Every suspension lever of our tracked robot swings on a fixed stub outside the hull. There are eight per robot, 1,600 a year, all alike.

The hull wall is 12.7 mm steel with a 30.4 mm hole at each pivot. The joint there must be watertight and the stub replaceable from outside. Measured from the wall, the lever's two bronze bushes, 30 mm bore, span 74 to 118 mm including their flanges. The lever must be held endways with little play and come off outward. Its cap leaves room up to 124 mm.

The worst case is a landing on the front of the tracks: 7.1 kN across the stub, 96 mm from the wall, in any direction. Otherwise it rocks a few degrees, in mud and water.

The load stands 96 mm off the wall, so bending decides the shape. A 30 mm pin all the way in would see 230 MPa at its root. The post is therefore 52 mm thick up to the bushes, where 44 MPa remain, and only the journal is 30 mm, at 59 MPa.

It is turned from C45 bar and zinc plated. An 85 × 10 mm flange takes four M8 screws on a 70 mm circle; in the landing the pulled pair sees about 5 kN each. A short 30 mm spigot centres it in the wall. A face groove holds a 3 mm O-ring round the hole, inside the screws. Their tapped holes run right through the wall, outside this ring, so the screws go in with thread locker of a sealing grade.

The shoulder at 73.9 and a circlip groove at 118.1 leave the lever 0.3 mm of end play, of which 0.1 is the play of the 1.5 mm circlip in its 1.6 mm groove. The post ends at 123, just under the cap.

The model, in CadQuery:

```python
"""Pivot post."""

import cadquery as cq

CLEAR = {3: 3.4, 4: 4.5, 5: 5.5, 6: 6.6, 8: 9, 10: 11, 12: 13.5}  # ISO 273 clearance holes
FACE_GROOVE = 2.3

HULL_HALF = 232
TRACK_X = 328
PIVOT_BOSS = 36
PIVOT_D = 30
PIVOT_SCREWS = (70, 4, 45)  # pitch circle diameter, count, start angle
POST_GROOVE = (35, 43)
OUTREACH = TRACK_X - HULL_HALF


def pivot_post_blank():
    """z = 0 is the hull's side."""
    shoulder, clip, journal = OUTREACH - PIVOT_BOSS / 2 - 4.1, OUTREACH + PIVOT_BOSS / 2 + 4.1, PIVOT_D - 0.04
    section = [
        (0, -8), (PIVOT_D / 2 - 1, -8), (PIVOT_D / 2, -7), (PIVOT_D / 2, 0),
        (42.5, 0), (42.5, 9), (41.5, 10), (26, 10),
        (26, shoulder - 2), (24, shoulder), (journal / 2, shoulder), (journal / 2, clip),
        (14.3, clip), (14.3, clip + 1.6), (journal / 2, clip + 1.6),
        (journal / 2, clip + 4), (journal / 2 - 1, clip + 5), (0, clip + 5),
    ]
    return cq.Workplane("XZ").polyline(section).close().revolve(360, (0, 0), (0, 1))


inner, outer = POST_GROOVE
groove = cq.Workplane("XY").circle(outer / 2).circle(inner / 2).extrude(FACE_GROOVE)

pitch_d, count, start = PIVOT_SCREWS
screw_holes = (
    cq.Workplane("XY")
    .polarArray(pitch_d / 2, start, 360, count)
    .circle(CLEAR[8] / 2)
    .extrude(10)
)

result = pivot_post_blank().cut(groove).cut(screw_holes)
```
